- The spindle of a flooded thruster motor: it joins rotor and propeller and runs in two ball bearings.
- Positions are from the rear bearing's outer face, forward positive.
- Bearings: 4 mm bore, at 0 to 4 and 23.5 to 27.5 mm.
- Rotor cap: 4 mm bore from 27.8 to 34.4 mm, M3 set screw at 31.9. It is slid along to set the end play before locking.
- Propeller adapter: 4 mm bore, 6.5 mm deep from 34.4 mm, M3 set screw at 37.2.
- Behind the rear bearing: 0.1 mm play, a 0.3 mm shim, then a DIN 6799 size 3.2 clip, 0.6 mm thick, which takes 15 N. A pit there is 2.6 mm deep.
- Torque 0.28 N m; a 50 N sideways knock at 71 mm.
- Fresh water with silt. 500 needed each year.

The knock sets the material. At the start of the first flat it bends the shaft with 50 × 41 = 2,050 N mm, and 2,050 / 5.4 mm³ gives 380 MPa. Stainless 420, hardened after the soft cutting is done, carries that and resists wear at the bearings.

One diameter, 3.99 mm, runs the full 42.7 mm, so the pin can be ground centreless, and bearings, cap and adapter slide on. The clip's groove is 3.2 mm at its bottom and sits near the tail, where the knock doesn't bend the shaft. The tail ends 0.4 mm short of the pit's floor.

Two flats, 1.6 mm from the axis, give the set screws a face to press on, and keep their marks below the round so that the cap and adapter still slide off. Each is 3.8 mm long, more than the screw's tip, which leaves travel for setting the end play. The front end stops 0.4 mm short of the bottom of the adapter's reamed bore.

The model, in CadQuery:

```python
"""Shaft, standing on its tail with its front end up.

z = 0 is the tail's end, 2.2 mm behind the rear bearing's outer face. Names ending in _Z count from 4 mm behind that face.
"""

import cadquery as cq

FLOOR_T = 4
BEARING_BORE = 4
BEARING_FLANGE_T = 0.8
BASE_T = 5
SHOULDER_H = 3.3
TUBE_L = 18.4
LEAD_IN = 0.3
BASE_L = BASE_T + SHOULDER_H + TUBE_L
SHEET_T = 0.5
LAMINATIONS = 32
STACK_L = LAMINATIONS * SHEET_T
LINER = 0.2
FINGER_L = 4
CAP_T = 2
CAP_HUB_H = 4.6
SET_SCREW_DROP = 2.5
SHAFT_D, SHAFT_SLIP, SHAFT_FLAT, SHAFT_FLAT_L = BEARING_BORE, 0.01, 1.6, 3.8
SHAFT_NOSE_L, SHAFT_TAIL_L = 6.1, 1.2
CLIP_GROOVE_D = 3.2
CLIP_T = 0.6
CLIP_PLAY = 0.05
SHIM_T = 0.3
END_PLAY = 0.1
ADAPTER_T = 5.6
BASE_Z = FLOOR_T
STACK_Z = BASE_Z + BASE_T + SHOULDER_H + LINER
FRONT_Z = BASE_Z + BASE_L + BEARING_FLANGE_T
CAP_Z = STACK_Z + STACK_L - FINGER_L
SKIRT_L = FRONT_Z + SHIM_T - CAP_Z
CAP_L = SKIRT_L + CAP_T + CAP_HUB_H
SHIM_Z = BASE_Z - END_PLAY - SHIM_T
CLIP_Z = SHIM_Z - CLIP_T
SHAFT_Z = CLIP_Z - SHAFT_TAIL_L
ADAPTER_Z = CAP_Z + CAP_L
SHAFT_L = ADAPTER_Z + SHAFT_NOSE_L - SHAFT_Z
SET_SCREWS_Z = (ADAPTER_Z - SET_SCREW_DROP, ADAPTER_Z + ADAPTER_T / 2)

shaft = (
    cq.Workplane("XY")
    .circle((SHAFT_D - SHAFT_SLIP) / 2)
    .extrude(SHAFT_L)
    .faces("<Z or >Z")
    .edges()
    .chamfer(LEAD_IN)
)

# Groove for the clip
groove = (
    cq.Workplane("XY")
    .workplane(offset=SHAFT_TAIL_L - CLIP_PLAY)
    .circle(SHAFT_D)
    .circle(CLIP_GROOVE_D / 2)
    .extrude(CLIP_T + CLIP_PLAY)
)

# Flats for the set screws of cap and adapter
flats = (
    cq.Workplane("XY")
    .pushPoints([(SHAFT_FLAT, 0, z - SHAFT_Z) for z in SET_SCREWS_Z])
    .box(SHAFT_D, SHAFT_D, SHAFT_FLAT_L, centered=(False, True, True))
)

result = shaft.cut(groove).cut(flats)
```
